The left half of a cover for a hand controller's motorised wrist must enclose a belt drive while links move freely through the front. In the wrist's axes (x toward the user, y up from the roll axis, z left from the middle), it closes round a back plate 52 mm wide from y = -88 to 76 with its front face at x = 91, and is held by M3 screws at (100, -94) and (103, 55) into a side plate, over a guard sheet whose face is at z = 25. The large pulley, 46 mm across, turns about (142, 100) from z = 26 to 33, with an 18 mm hub to z = 41; the links need 49 mm of width at the front above y = 48, and the two arms that carry them turn about (142, 100) and (177, 100), rise out through the top within the same width and swing 25 degrees each way; a cable leaves below at x = 122 through a 9 mm grommet shared with the right half, and four are needed a year.

At four a year a mould is out of the question, and the curved form suits printing. The half is printed in PETG with its flat seam on the bed, and with supports under the side wall, the posts, the crest and the edges of the openings. The wall is 1.6 mm measured at any one height, so it thins to about 1.1 mm where the front slopes at 45 degrees, between y = 54 and 74; that will do for a cover.

Two 10 mm posts reach in to the guard sheet and clamp it. The screw heads sit deep inside them on 4 mm of plastic, so short M3 x 10 screws do.

The pulley sets the shape at the top. A round pocket gives it 2.5 mm beyond its radius, and a hollow boss, 34 mm outside and 28 mm inside, houses the hub. The pocket comes within 0.6 mm of the top surface, so a raised crest backs it there.

The front window is 49 mm wide over both halves, and runs on through the top for the arms. The back opening leaves 0.4 mm round the plate. Each half stops 0.2 mm short of the middle, so the seam closes without forcing.

The model, in build123d:

```python
"""Shell left. The belt's side, with a crest over the large pulley."""

from functools import cache
from math import pi
from build123d import *

CLEAR = {2: 2.4, 2.5: 2.9, 3: 3.4, 4: 4.5, 5: 5.5, 6: 6.6, 8: 9}
GROMMETS = (9, 14, 20)  # holes for cables
FLANGE_Z = 86
WRIST_PLATE, WRIST_PLATE_T = (52, -88, 76), 5
WRIST_CHEEK_Z = 18
WRIST_CHEEK_T = 6
TILT_AXES = [(142, 100), (177, 100)]
TEETH = (12, 48)
BELT_PITCH = 3
BELT_Z = (26.5, 32.5)
BELT_GUARD_T = 1
SHELL_WALL = 1.6
SHELL_WINDOW = (118, 48, 49)
SHELL_BOSSES = [(34, 53), (26, 44)]
SHELL_OUTLET = 122
SHELL_SCREWS, SHELL_POSTS = [(100, -94), (103, 55)], (45, 37.3)
SHELL_ROWS = [(-106, 87, 136, 43), (-86, 84, 144, 47), (-66, 84, 146, 47), (-46, 85, 146, 44), (-26, 85, 146, 40), (-6, 86, 146, 37),
              (14, 86, 148, 37), (34, 86, 153, 37), (54, 86, 162, 38), (74, 88, 182, 39), (94, 102, 196, 40), (112, 112, 195, 40), (126, 122, 180, 38)]
SHELL_CREST = [(128, 125), (130, 140, 5), (154, 140, 6), (162, 125)]
BASE = (Align.CENTER, Align.CENTER, Align.MIN)
TOP = (Align.CENTER, Align.CENTER, Align.MAX)
X, Y, Z = Vector(1, 0, 0), Vector(0, 1, 0), Vector(0, 0, 1)


def level(z, spots=((0, 0),)):
    return [(x, y, z) for x, y in spots]


def mouths(points, out):
    return Locations(*[Plane(p, z_dir=out).location for p in points])


def drill(points, out, d, depth):
    """Holes that open toward out at the points."""
    with mouths(points, out):
        Cylinder(d / 2, depth, align=TOP, mode=Mode.SUBTRACT)


def outline(corners, plane=Plane.XY):
    """A sketch through (x, y) or (x, y, corner radius)."""
    with BuildSketch(plane) as sketch:
        Polygon(*[c[:2] for c in corners], align=None)
        for x, y, r in (c for c in corners if len(c) == 3):
            fillet(sketch.vertices().sort_by_distance((x, y, 0))[0], r)
    return sketch.sketch


CHEEK_REAR = FLANGE_Z + WRIST_PLATE_T
PULLEY_D = [n * BELT_PITCH / pi for n in TEETH]


@cache
def wrist_shell():
    """Both halves as one, with the window for the links and the opening for the wrist plate."""
    def skin(wall):
        rows = [(y + wall * ((k == 0) - (k == len(SHELL_ROWS) - 1)), *row) for k, (y, *row) in enumerate(SHELL_ROWS)]
        with BuildPart() as solid:
            for y, rear, front, half in rows:
                with BuildSketch(Plane(((rear + front) / 2, y, 0), X, Y)):
                    RectangleRounded(front - rear - 2 * wall, 2 * (half - wall), 10 - wall)
            loft()
        return solid.part

    outer, inner = skin(0), skin(SHELL_WALL)
    (w, y0, y1), (window_x, window_y, window_w), face = WRIST_PLATE, SHELL_WINDOW, WRIST_CHEEK_Z + WRIST_CHEEK_T
    with BuildPart() as part:
        add(outer)
        for spot, (d, reach) in zip(TILT_AXES, SHELL_BOSSES):
            with Locations(spot):
                Cylinder(d / 2, 2 * reach)
        for z in (-SHELL_BOSSES[0][1], SHELL_BOSSES[0][1], -SHELL_BOSSES[1][1], SHELL_BOSSES[1][1]):
            fillet(part.edges().filter_by(GeomType.CIRCLE).filter_by_position(Axis.Z, z - 0.01, z + 0.01), 3)
        add(inner, mode=Mode.SUBTRACT)
        with Locations(TILT_AXES[0]):
            Cylinder(SHELL_BOSSES[0][0] / 2 - 3, 2 * (SHELL_BOSSES[0][1] - 3), mode=Mode.SUBTRACT)
        for s, foot in ((-1, face), (1, face + BELT_GUARD_T)):
            for screw, reach in zip(SHELL_SCREWS, SHELL_POSTS):
                with mouths([(*screw, s * foot)], Z * s):
                    Cylinder(5, reach - foot, align=BASE)
            drill(level(s * 50, SHELL_SCREWS), Z * s, CLEAR[3], 50 - face)
            drill(level(s * 50, SHELL_SCREWS), Z * s, 6.2, 50 - face - 5)
        window = outline([(window_y, -window_w / 2, 5), (150, -window_w / 2), (150, window_w / 2), (window_y, window_w / 2, 5)], Plane.YZ.offset(window_x))
        extrude(window, 100, dir=X, mode=Mode.SUBTRACT)
        with Locations((window_x, SHELL_ROWS[-2][0], 0)):
            Box(30, 30, window_w, align=(Align.CENTER, Align.MIN, Align.CENTER), mode=Mode.SUBTRACT)
        with Locations((CHEEK_REAR + 0.3, (y0 + y1) / 2)):
            Box(20, y1 - y0 + 0.8, w + 0.8, align=(Align.MAX, Align.CENTER, Align.CENTER), mode=Mode.SUBTRACT)
        drill([(SHELL_OUTLET, SHELL_ROWS[0][0], 0)], -Y, GROMMETS[0] + 0.3, 4)
    return part.part


with BuildPart() as crest:
    extrude(outline(SHELL_CREST, Plane.XY.offset(SHELL_WINDOW[2] / 2 + 0.5)), 12.5, dir=Z)
    fillet(crest.faces().sort_by(Axis.Z)[-1].edges().sort_by(Axis.Y)[1:], 3)
with BuildPart() as part:
    add(wrist_shell())
    split(bisect_by=Plane.XY.offset(0.2))
    add(crest.part)
    with Locations((*TILT_AXES[0], BELT_Z[0] - 1)):
        Cylinder(PULLEY_D[1] / 2 + 2.5, BELT_Z[1] - BELT_Z[0] + 2, align=BASE, mode=Mode.SUBTRACT)  # room for the belt

result = part.part
```
